- Shows the cutting height round a hand dial on a robotic mower: 20 to 60 mm, at nine settings 5 mm apart.
- It lies on the flat floor of a grey recess. Datum: the dial's axis, y toward the tail.
- The floor is 89 mm wide at the console's front edge and 94 mm at y = 42, then narrows to 60 mm at y = 65, with rounded corners. The console's front edge is at y = −50.
- The dial is 60 mm across and 25 mm high, and turns 2 mm above the floor. Its hub, 16 mm across, comes within 1 mm of it.
- The dial's pointer moves 37.5° anticlockwise a step, seen from above: from 60 mm, at 109° anticlockwise from +x, round to 20 mm, at 49°.
- Sun, rain, hosing and fingers; the marks must not wear off.
- 30,000 a year.

Printed marks would rub off under fingers, so the marks are holes. I die-cut a black self-adhesive PET film, 0.25 mm thick, and let the grey floor show through nine slots and two numbers.

The slots are 1.5 mm wide and run from about 33 to 40 mm from the axis, so the 60 mm dial leaves them in view from above. From more than about 25° off the vertical it hides those on its far side, so the owner has to lean over it. They are 37.5° apart, one for each setting. Slots alone wouldn't tell the 60 mm end from the 20 mm end, so counting them wouldn't give the height. So a "60" lies beyond the slot at 109° and a "20" beyond the one at 49°, and the owner counts 5 mm a slot from either. They are stencil figures 6 mm high, cut through like the slots in strokes 1 mm wide, and centred 47 mm from the axis. Bridges 1 mm wide hold the middles of the 6 and the noughts. The numbers are upright for an owner behind the mower, and lie on that side of the dial, so it doesn't hide them.

The outline follows the recess about 1.5 to 3 mm inside its edges, so the film lies flat and doesn't climb the walls. At the front it ends at y = −44, which leaves 5 mm of film beyond the nearest slot. A 22 mm hole in the middle clears the 16 mm hub, so the turning dial can't lift the film's edge.

The part in build123d (millimetres):

```python
"""Scale film. The origin lies 52 mm behind the dial's axis, which is at y = CUT_Y; the film's glued face is on z = 0."""

import math
from build123d import *

CUT_Y = -52
DIAL_TURN = 300
HEIGHT_STEPS = 9
SCALE, SCALE_HOLE, TICK_R, TICK_W, FILM = [(42, -96, 3), (45.5, -10.5, 9), (29, 11.5, 7)], 22, (34, 39), 1.5, 0.25
POINTER = 109
# stencil figures, 4 x 6: the middle of each stroke, its width and height; gaps in the strokes leave bridges to the middles of 6 and 0
FIGURE_R, FIGURE_PITCH = 47, 5.5
FIGURES = {
    "0": [(-1.5, 0, 1, 6), (1.5, 0, 1, 6), (-1.25, 2.5, 1.5, 1), (1.25, 2.5, 1.5, 1), (-1.25, -2.5, 1.5, 1), (1.25, -2.5, 1.5, 1)],
    "2": [(0, 2.5, 4, 1), (1.5, 1.25, 1, 3.5), (0, 0, 4, 1), (-1.5, -1.25, 1, 3.5), (0, -2.5, 4, 1)],
    "6": [(0, 2.5, 4, 1), (-1.5, 0, 1, 6), (1.5, -1.25, 1, 3.5), (-1.25, 0, 1.5, 1), (1.25, 0, 1.5, 1), (-1.25, -2.5, 1.5, 1), (1.25, -2.5, 1.5, 1)],
}


def polar(r, degrees, centre=(0, 0)):
    return centre[0] + r * math.cos(math.radians(degrees)), centre[1] + r * math.sin(math.radians(degrees))


def both(half):
    """A whole outline from its +x half."""
    return [*half, *((-x, *rest) for x, *rest in half[::-1] if x)]


def outline(corners, z=0.0):
    """The wire through corners (x, y, radius)."""
    edges, turns = [], []
    for a, b, c in zip(corners[-1:] + corners[:-1], corners, corners[1:] + corners[:1]):
        p = Vector(*b[:2], z)
        u, v = ((Vector(*q[:2], z) - p).normalized() for q in (a, c))
        r, half = b[2] if len(b) > 2 else 0, math.radians(u.get_angle(v)) / 2
        turns.append((p + u * (r / math.tan(half)), p + (u + v).normalized() * (r / math.sin(half) - r), p + v * (r / math.tan(half))) if r else (p,))
    for turn, following in zip(turns, turns[1:] + turns[:1]):
        edges += [Edge.make_three_point_arc(*turn)] if len(turn) == 3 else []
        edges.append(Edge.make_line(turn[-1], following[0]))
    return Wire(edges)


def ticks():
    """One for each step of the cutting height: both ends of it."""
    return [[polar(r, POINTER + DIAL_TURN * k / (HEIGHT_STEPS - 1), (0, CUT_Y)) for r in TICK_R] for k in range(HEIGHT_STEPS)]


def number(text, degrees):
    """The strokes of two figures beyond the slot at this angle, turned to be read from the tail."""
    x0, y0 = polar(FIGURE_R, degrees, (0, CUT_Y))
    return [(x0 - shift - x, y0 - y, w, h) for figure, shift in zip(text, (-FIGURE_PITCH / 2, FIGURE_PITCH / 2)) for x, y, w, h in FIGURES[figure]]


with BuildPart() as film:
    with BuildSketch():
        add(Face(outline(both(SCALE))))
        with Locations((0, CUT_Y)):
            Circle(SCALE_HOLE / 2, mode=Mode.SUBTRACT)
        for a, b in ticks():
            SlotCenterPoint(((a[0] + b[0]) / 2, (a[1] + b[1]) / 2), b, TICK_W, mode=Mode.SUBTRACT)
        for x, y, w, h in number("60", POINTER) + number("20", POINTER + DIAL_TURN):
            with Locations((x, y)):
                Rectangle(w, h, mode=Mode.SUBTRACT)
    extrude(amount=FILM)

result = film.part
```
